Cooling air for an aircraft's electronics enters through a hole in the top of its left shoulder. Please design the grille that fills it.

At the surface the hole is about 25 mm fore and aft by 57 across, with 2.5 mm corners, and its walls open upward by 3 degrees. They are soft moulded foam, 4.2 mm thick, under a hard skin of 0.25 mm. The shoulder is curved: from the front edge of the hole to the back its surface climbs about 4.5 mm, and the grille must carry that surface on without a step. It is fixed for good.

Grass and grit over 2 mm must stay out, and at least 400 mm² must stay open. Crews will press on it when they handle the aircraft. It sees sun, drizzle and frost. 100 a year.

The top follows a curved surface, so a flat punched plate would leave a step. Sintered PA12 gives the curve and the slots in one go, without tooling, and paint protects it from the sun.

Fourteen slots, each 20 × 1.8 mm, run fore and aft at a pitch of 3.6. They stop grit of 2 mm and leave 14 × 35 = 490 mm² open. The bars between them are as wide as the slots and 2.65 mm deep, so they stand up to a thumb over their short 20 mm span.

The edge has the hole's own 3 degrees, with 0.05 mm all round for glue. The taper guides the grille in from above, but doesn't set its height: with that gap it would sink 0.05 / tan 3° = 1 mm before it touched. Tape across the top must hold it flush until the glue has set.

Nor does the taper keep it from being pushed through, for the hole narrows by only 0.2 mm a side, and soft foam gives way to that. The glue has to hold it. Counting the foam alone, at about 0.2 MPa in shear, 160 mm of edge that stood only as deep in it as the bars, 2.4 mm, would carry 77 N, which is short of a hard thumb's 100 N. So the rim round the slots, about 2 mm thick, goes down through the foam's full 4.2 mm, which carries about 130 N.

CAD program (CadQuery, mm):

```python
"""Vent grille, drawn in its place on the aircraft: x runs aft from the nose of the wing's root chord, y to the right from the centre line, z up from the chord. The middle of the hole is at x = 42, y = -188."""

import math
import cadquery as cq

ROOT_Y, ROOT_CHORD = 292, 308               # joint of body and panel
SECTION = (0.128, 0.182, 0.143, 0.06)       # weights of the upper surface, nose to tail
LAND = 1.55                                 # half the trailing edge, which must fill in the mould
SKIN = 0.25                                 # the painted face lies that far outside the foam
GLUE = 0.1
NECK_X = -60
NECK_R = 17
HUMP = [(-85, NECK_R, 22), (NECK_X, NECK_R, 23), (-40, 21, 26), (-19, 31, 35), (2, 42, 50), (27, 51, 58), (52, 56, 62), (85, 58.5, 64),
        (115, 57.5, 64), (150, 53, 63), (186, 46, 61), (240, 32.5, 55), (282, 21, 46), (320, 10.5, 36), (356, 0, 28)]
GRILLE_AT, GRILLE, GRILLE_T, GRILLE_SLOTS, GRILLE_PITCH = (42, -188), (24, 56), 2.4, 14, 3.6
RIM_T, RIM_INSET = 4.2, 1.8                 # the rim is glued to the foam's full depth; its inside lies that far within the hole's outline, clear of the slots


def ease(x, a, b):
    t = min(max((x - a) / (b - a), 0), 1)
    return t * t * (3 - 2 * t)


def faired(rows, x):
    """The row at x on a smooth curve through the rows."""
    k = min(max(sum(r[0] <= x for r in rows) - 1, 0), len(rows) - 2)
    before, a, b, after = rows[max(k - 1, 0)], rows[k], rows[k + 1], rows[min(k + 2, len(rows) - 1)]
    step, t = b[0] - a[0], (x - a[0]) / (b[0] - a[0])
    slope = lambda p, q, i: (q[i] - p[i]) / (q[0] - p[0])
    return [a[i] + (b[i] - a[i]) * t * t * (3 - 2 * t) + step * t * (1 - t) * ((1 - t) * slope(before, b, i) - t * slope(a, after, i)) for i in (1, 2)]


def leading_edge(y):
    """The body's leading edge sweeps forward toward the root."""
    return 10 * (1 - (y / ROOT_Y) ** 4)


def trailing_edge(y):
    """Two hollow curves that meet in the point of the tail."""
    y = math.hypot(y, 4) - 4
    return ROOT_CHORD + 24 * max(1 - y / (ROOT_Y - 4), 0) ** 1.7 + 24 * math.exp(-y / 28)


def aerofoil(t):
    """The square of the upper surface's height, in chords; it is negative ahead of the nose."""
    u = min(max(t, 0), 1)
    return t * ((1 - u) * sum(w * math.comb(3, k) * u ** k * (1 - u) ** (3 - k) for k, w in enumerate(SECTION))) ** 2


def squared(x, y):
    """The square of the body's height: the wing, the hump that swells from it, and the round neck."""
    wing = lambda y: ROOT_CHORD ** 2 * aerofoil((x - leading_edge(y)) / (trailing_edge(y) - leading_edge(y)))
    fade = lambda y: 1 - math.exp(-((trailing_edge(y) - x) / 30) ** 2)
    high, wide = faired(HUMP, x)
    bell = math.exp(-(y / wide) ** 2)
    blend = wing(y) + max(high ** 2 - wing(0), 0) * bell * fade(y) / max(fade(0), 1e-9)
    return blend + (high ** 2 - y * y - blend) * ease(x, -30, NECK_X) * ease(abs(y), 60, 30)


def skin(x, y):
    """The point of the foam's upper surface over x, y."""
    return cq.Vector(x, y, math.sqrt(max(squared(x, y), 0)) + LAND * ease(x, 100, 250))


def curve(points):
    return cq.Edge.makeSpline(points, parameters=list(range(len(points))))


def crown(drop, at=GRILLE_AT, size=(GRILLE[0] + 8, GRILLE[1] + 8)):
    """All that lies within a patch of the upper surface, moved inward by drop."""
    def section(x):
        top = [skin(x, at[1] + size[1] * (k / 20 - 0.5)) - cq.Vector(0, 0, drop) for k in range(21)]
        corners = [top[-1], cq.Vector(x, top[-1].y, -12), cq.Vector(x, top[0].y, -12), top[0]]
        return cq.Wire.assembleEdges([curve(top), *(cq.Edge.makeLine(a, b) for a, b in zip(corners, corners[1:]))])
    return cq.Solid.makeLoft([section(at[0] + size[0] * (k / 10 - 0.5)) for k in range(11)])


def oblong(size, radius, grow=0.0):
    return cq.Sketch().rect(size[0] + 2 * grow, size[1] + 2 * grow).vertices().fillet(radius + grow)


# the bars are shallower than the rim
well = (
    cq.Workplane("XY", origin=(*GRILLE_AT, 0))
    .placeSketch(oblong(GRILLE, 2, -RIM_INSET))
    .extrude(25)
    .intersect(cq.Workplane(obj=crown(GRILLE_T)))
)

slots = (
    cq.Workplane("XY", origin=(*GRILLE_AT, 0))
    .rarray(1, GRILLE_PITCH, 1, GRILLE_SLOTS)
    .slot2D(GRILLE[0] - 4, GRILLE_PITCH / 2)
    .extrude(30)
)

grille = (
    cq.Workplane("XY", origin=(*GRILLE_AT, 3))
    .placeSketch(oblong(GRILLE, 2, -GLUE / 2))
    .extrude(22, taper=-3)
    .intersect(cq.Workplane(obj=crown(-SKIN)))
    .cut(cq.Workplane(obj=crown(RIM_T)))
    .cut(well)
    .cut(slots)
)

result = grille
```
